Just behind a UAV's camera turret, a cross frame holds the fuselage skin in shape and stops the battery from sliding forward. The skin is 1.1 mm polycarbonate; its inside there is about 160 mm wide and reaches 74 mm below the fuselage axis, with a tape 25 wide and 0.25 thick along the keel; a floor 104 wide and 1.2 thick lies with its top 55 below the axis and ends flush with the frame's front face, and edge stiffeners begin 38 above the axis. The battery, 7.7 kg and 123 wide, stands on the floor behind the frame, is lifted out upward and may press on it with 300 N, while cables up to 5 mm thick pass 68.5 from the middle and 20.5 above the axis; 200 frames are needed a year.

The frame is flat and is bonded round its edge, so I cut it on the laser from 3 mm plywood, which is light and glues well.

The battery comes out upward, so the frame is a U that ends just under the stiffeners. Its opening is 112 mm wide: the 104 mm floor passes through, but the 123 mm battery laps each side by 5.5 mm and cannot. At 300 N the wood there is pressed with about 0.3 MPa.

The load also prises the sides forward, and the U alone would not hold that. Spread evenly it is 1.6 N on each millimetre of height, at the axis 21 mm in from the skin, so 34 N mm per mm. The skin would take half of it each way: 6 × 17 / 1.1² = 84 MPa, where polycarbonate yields at about 60. The sill is little help, since the wood is only about 4.4 mm wide at the lower corners. So a second sheet of 3 mm birch plywood is glued to the frame's front face, with the same top edge, cable slots and step over the keel tape but no opening, its face grain running across and its outer edge following the skin there. That ties the two sides together and sees 6 × 34 / 3² = 23 MPa, where such plywood breaks at about 60. It adds about 30 g, and the floor ends against it.

The sill lies 0.1 mm under the floor for the glue. The outer edge of each sheet leaves 0.12 mm to the skin at that sheet's front face; it is cut square and the fuselage widens aft, so the gap grows to about 0.6 mm at the sheet's rear face, and the glue must fill it. The edge steps in over the keel tape, so the frame does not ride on it. Each side is about 24 mm wide at the axis and has an upright slot, 21 by 7 mm, in which the cables lie one above another.

CAD program (CadQuery, mm):

```python
"""Nose frame, open above for the battery. The origin lies on the fuselage axis, in the frame's front face, where the second sheet is glued on; x runs forward, z up."""

from math import cos, radians, sin, tan
import cadquery as cq

BOND = 0.12  # bond line
PLY = 3
WALL = 1.1
DRAFT = 1.5  # where back and belly run flat into the seam
HULL = [  # station, half width, belly, back, fullness of the back, fullness of the belly
    (-93, 66.5, 66.5, 66.5, 2, 2), (-101, 67.8, 67.8, 67.8, 2, 2), (-109, 69.1, 69.1, 69.1, 2, 2),
    (-150, 76, 73, 79, 2.15, 2.35), (-210, 83.5, 76, 88, 2.3, 2.8), (-300, 89.5, 79, 91, 2.4, 3.5),
    (-380, 91, 80, 89, 2.45, 4), (-600, 91, 80, 78, 2.65, 4), (-780, 91, 80, 78, 2.65, 4),
    (-870, 86, 79.5, 75, 2.45, 3.7), (-950, 73, 74, 66, 2.3, 3.1), (-1030, 57, 64, 52, 2.15, 2.4),
    (-1100, 46, 52, 43, 2, 2.1), (-1176, 39, 40, 38.5, 2, 2), (-1205, 37, 37, 37, 2, 2),
    (-1270, 35, 35, 35, 2, 2), (-1455, 35, 35, 35, 2, 2)]
TAPE_W, TAPE_T, TAPE_BED = 25, 0.25, 0.06  # glass tape backs the seams of fuselage and wing
FRAME_X = -186  # front face of the plywood frame
FLOOR_Y = 52
FLOOR_Z = -55
FLOOR_T = 1.2
LOOM_Z, LOOM_SLOT, NOSE_LOOM_Y = 20.5, (21, 7), 68.5  # cable slots in the frames
COAMING_Z = (38, 53)


def hull_row(x):
    """The row of HULL at a station, on curves that never overshoot."""
    k = max(0, min(sum(row[0] >= x for row in HULL) - 1, len(HULL) - 2))
    step = HULL[k + 1][0] - HULL[k][0]
    t, row = (x - HULL[k][0]) / step, []
    for i in range(1, 6):
        p, q, r = ((HULL[j + 1][i] - HULL[j][i]) / (HULL[j + 1][0] - HULL[j][0]) for j in (max(k - 1, 0), k, min(k + 1, len(HULL) - 2)))
        a, b = (2 * u * v / (u + v) * step if u * v > 0 else 0 for u, v in ((p, q), (q, r)))
        row.append((1 + 2 * t) * (1 - t) ** 2 * HULL[k][i] + t * (1 - t) ** 2 * a + t * t * (3 - 2 * t) * HULL[k + 1][i] + t * t * (t - 1) * b)
    return row


def hull_point(x, angle):
    """On the port side: angle -90 is the keel, 0 the widest line, 90 the spine."""
    half, belly, back, n_back, n_belly = hull_row(x)
    high, n = (back, n_back) if angle >= 0 else (belly, n_belly)
    c, s = abs(cos(radians(angle))), sin(radians(angle))
    k = (c ** n + abs(s) ** n) ** (-1 / n)
    return cq.Vector(x, half * c * k, (high - tan(radians(DRAFT)) * min(n - 2, 1) * half * c * k) * s * k)


def hull_normal(x, angle):
    around = hull_point(x, min(angle + 0.1, 90)) - hull_point(x, max(angle - 0.1, -90))
    normal = around.cross(hull_point(x + 0.5, angle) - hull_point(x - 0.5, angle))
    return cq.Vector(normal.x, normal.y * (abs(angle) < 90), normal.z).normalized()


def hull_curve(x, inset):
    """Points (y, z) on the port side, from keel to spine."""
    points = []
    for k in range(25):
        point, normal = hull_point(x, 7.5 * k - 90), hull_normal(x, 7.5 * k - 90)
        shift = inset / (1 - normal.x ** 2)
        points.append((0 if k in (0, 24) else point.y - normal.y * shift, point.z - normal.z * shift))
    return points


LINING = WALL + BOND


def section(x, inset, x0):
    """The port half of the hull's section at station x, as a sheet that starts at x0."""
    return (
        cq.Workplane("YZ", origin=(x0, 0, 0))
        .spline(hull_curve(x, inset), parameters=list(range(25)))
        .close()
        .extrude(PLY)
    )


def sheet(x, x0):
    """The port half of a sheet, with room for the tape along the seam."""
    tape = cq.Workplane("YZ", origin=(x0, 0, 0)).rect(TAPE_W + 0.5, 200).extrude(PLY)
    return section(x, LINING, x0).cut(tape).union(section(x, LINING + TAPE_BED + TAPE_T, x0))


sill = FLOOR_Z - FLOOR_T - 0.1
half, zs, radius = FLOOR_Y + 4, (sill, 120), 3
opening = (
    cq.Workplane("YZ", origin=(-PLY, 0, sum(zs) / 2))
    .rect(2 * half, zs[1] - zs[0])
    .extrude(PLY)
    .edges("|X")
    .fillet(radius)
)
top = COAMING_Z[0] - 0.1
above = cq.Workplane("XY", origin=(0, 0, top)).rect(4 * PLY, 200).extrude(120 - top)
loom = (
    cq.Workplane("YZ", origin=(-PLY, NOSE_LOOM_Y, LOOM_Z))
    .slot2D(*LOOM_SLOT, 90)
    .extrude(2 * PLY)
)

# a second sheet without the opening ties the two sides together; its face grain runs across
frame = (
    sheet(FRAME_X, -PLY)
    .cut(opening)
    .union(sheet(FRAME_X + PLY, 0))
    .cut(above)
    .cut(loom)
    .mirror("XZ", union=True)
    .clean()
)

result = frame
```
